- Magnetises the core of a feeder magnet from 115 V, 60 Hz.
- Core: 20 x 30 mm centre leg; working gap 0.4 to 0.6 mm at each pole.
- Bobbin: tube 22.7 x 33 mm outside, 26.7 mm between flanges, 7.7 mm high flanges, of which 0.2 mm is kept for tape.
- Ends: both leave through slots in one flange, 4 mm to each side of its middle. They turn back over the coil into splice barrels of 1.1 mm bore, 25.9 mm from the tube's axis, and fill them from 5 to 9 mm behind that flange's outer face.
- Limits: 1.3 A; peak pull at least 350 N; below 130 °C in continuous duty in 40 °C air.
- Cast in epoxy afterwards, and shaken 120 times a second.
- One per magnet, 3,000 a year.

Turns trade pull against current. I wind 552 turns of 0.5 mm enamelled copper, 12 layers of 46. The peak flux is 115 x 1.414 / (377 x 552) = 0.78 mWb, or 1.30 T in the leg. I estimate at least 420 N, and about 1.2 A at the widest gap, both to be tested. Ten layers would draw 1.44 times as much, about 1.7 A.

The wire is 0.566 mm over its enamel, so a layer takes 26.0 of the 26.7 mm. Twelve layers with 10% of bulge build up 7.5 mm, which just leaves the tape its 0.2 mm. Fourteen would need 8.7 mm.

An even number of layers brings start and finish to the same slotted flange. Each end is bared and folded in three, to about 1.1 mm, so that it fills its barrel.

The mean turn of 133 mm gives 73 m of wire and about 6.4 ohm cold.

CAD program (CadQuery, mm):

```python
"""Winding. The turns as one solid, with their two ends"""

import cadquery as cq

LEG = 10  # outer leg and window; the centre leg is twice as wide
STACK = 30
LAYERS = 12
WIRE_D = 0.5
ENAMELLED_D = 0.566
BULGE = 1.1
BUILD = round(LAYERS * ENAMELLED_D * BULGE, 1)
WRAP_T = 0.2
BOBBIN_L, BOBBIN_WALL, LEG_PLAY, STACK_PLAY = 29, 1.1, 0.25, 0.4
FLANGE_H, FLANGE_RIM, FLANGE_ROOT = BUILD + WRAP_T, 1, 1.15
BORE_W, BORE_H = 2 * LEG + 2 * LEG_PLAY, STACK + 2 * STACK_PLAY
TUBE_W, TUBE_H = BORE_W + 2 * BOBBIN_WALL, BORE_H + 2 * BOBBIN_WALL
WINDING_L = BOBBIN_L - 2 * FLANGE_ROOT
LEAD_PITCH = 8
SPLICE_L = 8
FOLDED_D = 1.1
SLEEVE_D = 3.4
SPLICE_Y, SPLICE_Z = TUBE_H / 2 + FLANGE_H + SLEEVE_D / 2, 9  # their middle, in the bobbin's frame
LEAD_Y = LEAD_PITCH / 2


def coil_outline(build):
    """The outline at that distance from the bobbin's tube."""
    return (
        cq.Sketch()
        .rect(TUBE_W + 2 * build, TUBE_H + 2 * build)
        .vertices()
        .fillet(BOBBIN_WALL + build)
    )


winding = (
    cq.Workplane("XY", origin=(0, 0, FLANGE_ROOT))
    .placeSketch(coil_outline(BUILD))
    .extrude(WINDING_L)
    .cut(cq.Workplane("XY").placeSketch(coil_outline(0)).extrude(BOBBIN_L))
)
for side, layer in ((-1, WIRE_D), (1, BUILD - WIRE_D)):  # start and finish run through the slots to the splices
    x, y, z = side * LEAD_Y, TUBE_H / 2 + layer, FLANGE_RIM / 2
    path = (
        cq.Workplane("YZ", origin=(x, 0, 0))
        .moveTo(y, 2 * FLANGE_ROOT)
        .lineTo(y, z + WIRE_D)
        .tangentArcPoint((y + WIRE_D, z), relative=False)
        .lineTo(SPLICE_Y - WIRE_D, z)
        .tangentArcPoint((SPLICE_Y, z + WIRE_D), relative=False)
        .lineTo(SPLICE_Y, SPLICE_Z)
    )
    lead = cq.Workplane("XY", origin=(x, y, 2 * FLANGE_ROOT)).circle(WIRE_D / 2).sweep(path)
    splice = (
        cq.Workplane("XY", origin=(x, SPLICE_Y, SPLICE_Z))
        .circle(FOLDED_D / 2)
        .extrude(-SPLICE_L / 2)
    )
    winding = winding.union(lead).union(splice)

result = winding
```
